Each camera pod is an aluminium tube that is open at the back, where the camera's plug is reached. This part closes it.

- Tube end: 80 mm wide, 78 mm high, corner radius 5 mm, wall 3 mm.
- Four M3 threads, 12 mm deep, in the corners: 69 mm apart across, 67 mm apart in height, centred.
- A 1 mm rubber gasket with the same outline lies between; it must stay squeezed to 0.8 mm all round.
- The camera and its cable stay clear of the opening.
- A hand may lean on it with 100 N.
- Sun and rain. It comes off for service with one hexagon key.
- 300 a year.

Only four screws, up to 69 mm apart, press the gasket, so the plate must stay straight between them. That sets the thickness: 4 mm. At half of that it would bow eight times as far under the same gasket force, and the squeeze to lose is only 0.2 mm.

Otherwise the cap is as plain as it can be. It has the tube's own outline, 80 × 78 mm with 5 mm corners, so the edges line up. Four 3.4 mm holes clear the screws. It needs no lip or spigot, because the screws place it and the gasket seals on the flat face.

5052 sheet stands weather well, and a flat blank comes off the laser finished but for paint. With M3 × 12 screws, about 7 mm of thread is engaged.

The part in build123d (millimetres):

```python
"""Pod cap, lying on its gasket face: X runs along the pod's height, Y across it."""

from build123d import *

SIDES = (1, -1)  # either side of the centre, in X and in Y
CLEAR = {3: 3.4, 4: 4.5, 5: 5.5, 6: 6.6, 8: 8.4}  # clearance holes


def grid_of(across, along, x=0, y=0):
    return [(x + i * across / 2, y + j * along / 2) for i in SIDES for j in SIDES]


POD_W = 80
POD_H = 78
POD_R = 5
POD_PORTS = grid_of(POD_H - 11, POD_W - 11)
CAP_T = 4


def pod_outline():
    with BuildSketch() as outline:
        RectangleRounded(POD_H, POD_W, POD_R)
    return outline.sketch


thickness = CAP_T
aperture = 0

with BuildPart() as plate:
    extrude(pod_outline(), thickness)
    with Locations(*POD_PORTS):
        Hole(CLEAR[3] / 2)
    if aperture:
        Hole(aperture / 2)

result = plate.part
```
